- Carries two wheels and their gear in a toy robot's foot, and turns with them. 200,000 a year.
- All positions are from the foot's middle, along the axle.
- Bearings: plain plastic bores of 2.15 mm, from 10.85 to 13 on both sides.
- Gear: bore 1.95, 3.4 long, pressed on from the minus side. It must stop with its face at +0.2.
- Wheels: bore 1.95, pressed on from either end. Their hubs must stop at −3.2, against the gear, and at +3.2.
- A gear 12.6 across turns on a parallel axis 8 mm away, between +0.7 and +2.7. The axle must clear it.
- Load: 2 N of toy on the two wheels, and 80 mN m of torque when they are blocked.

The bores ask for a 2 mm axle, and that is strong enough: in the valleys of its knurls, 1.9 mm across, 80 mN m twists it with 16 × 80 / (π × 1.9³) = 59 MPa, little for steel.

Gear and wheels need a stop that can't shift when they are pressed home. A collar from +0.2 to +3.2 gives both: the gear stops on one face and a wheel on the other. The collar is 2.8 mm across. The neighbouring gear leaves a radius of 8 − 6.3 = 1.7 mm, so 0.3 mm stays free.

Turning that collar would mean cutting most of the length down from thicker bar. Heading forms it from 2 mm wire instead. It takes 5.9 mm of wire, nearly three diameters, which would buckle in one blow, so it is upset in two.

The axle is 26 mm long and so fills both bearings to their outer ends. Its own ends are chamfered by 0.2 mm to lead it into the press fits.

A smooth axle won't hold the gear for good. New, the acetal gear grips it with about 47 MPa, which at a friction of 0.2 carries 0.2 × 47 × π × 2² / 2 × 3.4 = 200 mN m. Acetal relaxes to about a third of that in time, 67 mN m, and then the gear slips before the 80 mN m is reached. So the axle has straight knurls, 2.1 mm across their ridges, rolled from −10 to 0 and from +3.5 to +10. They grip gear and wheels and stay clear of the bearings. Each has 30 ridges, which stand 0.05 mm above the wire and hold the gear over 3.2 mm of its bore. At their radius of 1 mm, 80 mN m is a force of 80 N on 30 × 0.05 × 3.2 = 4.8 mm² of acetal. That is 17 MPa, and acetal yields at about 60.

The part in FreeCAD (millimetres):

```python
"""Drive axle."""

import math
import FreeCAD as App
import Part
from FreeCAD import Vector

SHAFT_D = 2
AXLE_L = 26
WHEEL_X0 = 3.2
AXLE_COLLAR_D = 2.8
OUTPUT_GEAR_X = 0.2
KNURL_D, KNURL_RIDGES = 2.1, 30
KNURLS = [(-10, 0), (3.5, 10)]  # under gear and wheels, clear of the bearings


def peg(d, z0, z1):
    """A round pin, d across."""
    return Part.makeCylinder(d / 2, z1 - z0, Vector(0, 0, z0))


def wire_pin(d, length):
    pin = peg(d, -length / 2, length / 2)
    return pin.makeChamfer(d / 10, [e for e in pin.Edges if isinstance(e.Curve, Part.Circle)])


def knurl(z0, z1):
    """A knurled length of the wire: its ridges rise as far as the valleys between them sink."""
    radii = (KNURL_D / 2, SHAFT_D - KNURL_D / 2)
    angles = [math.pi * k / KNURL_RIDGES for k in range(2 * KNURL_RIDGES)]
    corners = [Vector(radii[k % 2] * math.cos(a), radii[k % 2] * math.sin(a), z0) for k, a in enumerate(angles)]
    return Part.Face(Part.makePolygon(corners + corners[:1])).extrude(Vector(0, 0, z1 - z0))


axle = wire_pin(SHAFT_D, AXLE_L)
axle = axle.fuse(peg(AXLE_COLLAR_D, OUTPUT_GEAR_X, WHEEL_X0)).removeSplitter()
for z0, z1 in KNURLS:  # each takes the place of the plain wire
    axle = axle.cut(peg(KNURL_D, z0, z1))
    axle = axle.fuse(knurl(z0, z1)).removeSplitter()

result = axle
Part.show(result)
```
